A floor-following service robot carries two sensors under the front of its steel chassis. This part holds both of them. Positions are from the middle of the wheel axle: sideways / ahead.

- Tape sensor, 110 g: reads a magnetic strip on the floor. Screw ears for M4 at ±81 / 153.
- Card reader, 45 g, 13.56 MHz: reads cards in the floor. M4 ears at ±41 / 236.
- Both sensors stand with their undersides 25 mm above the floor, level with the chassis's underside, and look down through this part.
- The chassis is 5 mm thick and has M5 threads at ±46 / 190 and ±66 / 124.
- Nothing, screw heads included, may hang lower than 12 mm above the floor.
- Room: ±150 mm sideways, 105 to 285 mm ahead, but clear of two castors that swing within 51 mm of ±145 / 238.
- Wet floors, indoors. 100 a year.

Both sensors look through this plate, so it can't be metal: a metal sheet would screen the card reader's field, and steel would also draw off the tape's. Acetal is stiff, ignores water and takes threads.

It is 8 mm thick, which gives each M4 screw two diameters of thread without inserts. The underside is then 17 mm above the floor, and M5 button heads 2.75 mm high leave 14 mm, above the 12 mm limit.

The outline is a laser cut from sheet: 184 mm wide at the tape sensor, and a 116 mm tongue under the card reader, with 8 mm corner radii. The load is only 155 g, so nothing needs ribs. The four fixing holes are 6.6 mm for M5 screws, which leaves 0.8 mm each way to meet the chassis threads. The M4 holes are tapped right through.

The model, in FreeCAD:

```python
"""Sensor plate. The origin is straight below the middle of the wheel axle, on the plate's underside; ahead is -y, and z points up."""

import FreeCAD as App
import Part
from FreeCAD import Vector

CHASSIS_Z = 25
CHASSIS_WINDOWS = [((184, 32, 8), -153), ((110, 50, 20), -84), ((146, 100, 20), 140)]  # for the tape sensor, and air for motors and batteries
SENSOR_PLATE_OUTLINE, SENSOR_PLATE_T = [(58, -262), (58, -198), (92, -176), (92, -130), (76, -114)], 8  # left half
SENSOR_PLATE_SCREWS = [(s * x, y) for s in (-1, 1) for x, y in ((46, -190), (66, -124))]
UNITS = {"Tape sensor": (150, 24, 17, (0, CHASSIS_WINDOWS[0][1], CHASSIS_Z)), "Card reader": (70, 44, 12, (0, -236, CHASSIS_Z))}
UNIT_EAR = 6
CLEAR = {3: 3.4, 4: 4.5, 5: 5.5, 6: 6.6, 8: 9}  # ISO 273 clearance holes


def both_sides(half):
    """The whole of a row of points that is symmetric about x = 0."""
    return [(-x, y) for x, y in reversed(half) if x] + list(half)


def drill(part, points, d, thickness):
    """Cuts the holes out of the part."""
    return part.cut([Part.makeCylinder(d / 2, thickness, Vector(x, y, 0)) for x, y in points])


def unit_screws(z):
    return [(at[0] + s * (length / 2 + UNIT_EAR), at[1]) for length, _, _, at in UNITS.values() if at[2] == z for s in (-1, 1)]


outline = [Vector(x, y, 0) for x, y in both_sides(SENSOR_PLATE_OUTLINE)]
plate = Part.Face(Part.makePolygon(outline + outline[:1])).extrude(Vector(0, 0, SENSOR_PLATE_T))
corners = [e for e in plate.Edges if abs(e.CenterOfMass.z - SENSOR_PLATE_T / 2) < 1e-6]
plate = plate.makeFillet(8, corners)
plate = drill(plate, SENSOR_PLATE_SCREWS, CLEAR[6], SENSOR_PLATE_T)
plate = drill(plate, unit_screws(CHASSIS_Z), 4, SENSOR_PLATE_T)

result = plate
Part.show(result)
```
